- Pivot for one folding propeller blade, clamped between two aluminium hub plates by an M6 bolt.
- The blade's root is glass-filled nylon, 6.5 mm thick. A 1 mm PTFE washer lies on each side of it, outside the bush; the washers' bore follows the bush.
- The blade must turn by hand with light friction, however hard the bolt is tightened.
- At 4,300 rpm the blade pulls outward with an estimated 3.8 kN.
- The root is 36 mm across, centred on the pivot.
- Rain, spray and fertiliser salts.
- 36,000 a year.

Length is the size that matters. Root and washers stack to 8.5 mm, and the bush is 8.4. The bolt first nips the washers by 0.1 mm, which sets the friction, then tightens metal to metal on the bush. More torque on the bolt hardly changes how the blade swings.

Diameter comes from the nylon. On 14 mm the blade's pull gives 3,800 / (14 x 6.5) = 42 MPa. Straight on the 6 mm bolt it would be 97. A larger bush would eat into the eye, which has 22 mm of nylon left across the pivot and sees about 27 MPa.

The bore is 6.2 mm, close round the bolt. Stainless 303 cuts freely and stands rain, but its sulphur lets chloride fertilisers pit it sooner than 304. The wall is 3.9 mm, so light pitting takes little strength; rinse the hub after spreading to keep the outside smooth for the nylon. Bright 14 mm bar already has the outside size and finish, so the lathe only faces, drills and parts each piece. Tumbling takes off the burrs.

The model, in CadQuery:

```python
"""Blade bush."""

import cadquery as cq

BLADE_BUSH = (6.2, 14, 8.4)  # 0.1 short of root and washers: the bolt nips them, then tightens on the bush

bore, d, length = BLADE_BUSH
result = cq.Workplane("XY").circle(d / 2).circle(bore / 2).extrude(length)
```
